- Crossbeam at the rear of a crawler frame. It carries the rear ends of two side tanks and the battery's isolating switch.
- Datum: middle of the beam, x to the side.
- It lies in two 10 mm frame plates, inner faces at x ±225, in steps 50.5 long and 50 deep, cut from their top rear corners, and must end flush with their top and rear edges.
- Tank floors rest on it. Each is held by an M10 bolt at x ±268, in an upright tapped bush 19.8 mm across and 56 long.
- End caps, 10 mm thick, have their outer faces at x ±738.
- The switch sits on the rear face: two M6 screws, 56 apart about the middle, reached only from behind.
- Load: 3 kN down on each side at x ±510, shocks included.
- Outdoors, mud and rain. 60 a year.

Each side is a cantilever: 3 kN at 510 mm, held by a frame plate whose outer face is at 235 mm, gives 825 N·m. The step fixes the outside at 50 mm square, so only the wall is free. With 4 mm in S355 the bending stress at the plate is about 87 MPa. At the bush holes, counting their metal as lost, it is about 120 MPa. That leaves room for a rough track.

Square hollow section needs only sawing and drilling. It is cut to 1,456 mm, which leaves 10 mm at each end for the caps.

The tank bolts cannot hold well in a 4 mm wall, so 20 mm holes run through top and bottom for the tapped bushes, which are welded in. The switch is light and its screws have no access from inside. Two 9 mm holes in the rear wall take blind rivet nuts.

CAD program (build123d, mm):

```python
"""Rear bearer, about its middle: z runs along the beam (the brief's x), x points forward, y up."""

from build123d import *

SIDES = (-1, 1)  # left, right
RIVET_HOLE = 9
BEARER = 50
BEARER_WALL = 4
BEARER_X = 728
INSERT_D = 20
ISOLATOR_SCREWS = 56
TRAY_BOLT_X = 268


def aim(point, way, x_dir=None):
    """A place at point whose z runs along way."""
    return Plane(origin=point, x_dir=x_dir, z_dir=way).location


def drill(starts, way, diameter, depth):
    with Locations(*[aim(p, way) for p in starts]):
        Cylinder(diameter / 2, depth, align=(Align.CENTER, Align.CENTER, Align.MIN), mode=Mode.SUBTRACT)


def box_tube(size, start, end):
    """Hollow section along z, with its outer corners rounded to twice the wall."""
    wide, deep, wall = size
    with BuildSketch(Plane.XY.offset(start)) as section:
        RectangleRounded(wide, deep, 2 * wall)
        RectangleRounded(wide - 2 * wall, deep - 2 * wall, wall, mode=Mode.SUBTRACT)
    extrude(section.sketch, amount=end - start)


X = Vector(1, 0, 0)
Y = Vector(0, 1, 0)
start = -BEARER_X
rear = True

with BuildPart() as bearer:
    box_tube((BEARER, BEARER, BEARER_WALL), start, BEARER_X)
    drill([(0, BEARER / 2, s * TRAY_BOLT_X) for s in SIDES if s * TRAY_BOLT_X > start], -Y, INSERT_D, BEARER)
    if rear:
        drill([(-BEARER / 2, 0, s * ISOLATOR_SCREWS / 2) for s in SIDES], X, RIVET_HOLE, BEARER_WALL)

result = bearer.part
```
